Two sliding inserts under a double-width keyboard key must go down together when one end is pressed. Design the link between them; there are 19 in each keyboard, so 9,500 a year.

Take the key's middle, on top of the switch plate, as datum. The inserts stand at x = ±11.5 mm and are 2 mm thick. Each has a level slot, 3.4 mm long fore and aft and 1.55 mm high, centred on y = 0. The slot's centre is 5.25 mm above the plate at rest and 1.75 mm when pressed. Clips 4.8 mm wide, also at x = ±11.5 mm, hold the link down on the plate and let it turn: their grooves are 1.6 mm wide and 1.5 mm high, centred on y = -8.4 mm.

A press at the key's end puts about 0.5 N on the link. It must run free, lightly greased, in a dry office. The next key's link may start 38.1 mm away, centre to centre.

One U of stainless 301 spring wire does this with two bends a side. At 1.4 mm diameter it has 0.1 mm of height to spare in the clips and 0.15 mm in the slots: free, but with little lost motion. Under 0.5 N it twists by only about 0.05 mm at the ends.

The arms are 9 mm long. They rise 30 degrees at rest and about 6 degrees when pressed, so the ends swing from 0.6 mm in front of the inserts' middle to 0.5 mm behind it, inside the slots.

The arms stand at x = ±17 mm. That keeps the bends just outside the clips, so only straight wire turns in the grooves, and the whole is 35.4 mm wide. The ends turn inward for 8 mm and pass 1.5 mm beyond the inserts. All bends share a 2.8 mm radius, so the wire former needs one bending tool.

The model, in OpenSCAD:

```openscad
// Short wire. Its long side is the x axis; both ends turn inward, into the inserts.

$fn = 96;

STAB_X = 11.5;  // clips and inserts, from the key's middle
WIRE_D = 1.4;
WIRE_BEND_R = 2.8;
WIRE_ARM = 9;
WIRE_OUTSET = 5.5;
WIRE_END = 8;
eps = 0.01;

x = STAB_X + WIRE_OUTSET;
r = WIRE_BEND_R;

// straight length along +x
module rod(length) {
    rotate([0, 90, 0])
        cylinder(d = WIRE_D, h = length);
}

// quarter turn about the origin, from +x to +y
module bend() {
    rotate_extrude(angle = 90)
        translate([r, 0])
            circle(d = WIRE_D);
}

// one arm with its inward end
module arm() {
    translate([x - WIRE_END, WIRE_ARM, 0])
        rod(WIRE_END - r + eps);
    translate([x - r, WIRE_ARM - r, 0])
        bend();
    translate([x, r - eps, 0])
        rotate(90)
            rod(WIRE_ARM - 2 * r + 2 * eps);
    translate([x - r, r, 0])
        rotate(-90)
            bend();
}

module wire() {
    union() {
        translate([r - x - eps, 0, 0])
            rod(2 * (x - r + eps));
        arm();
        mirror([1, 0, 0])
            arm();
    }
}

wire();
```
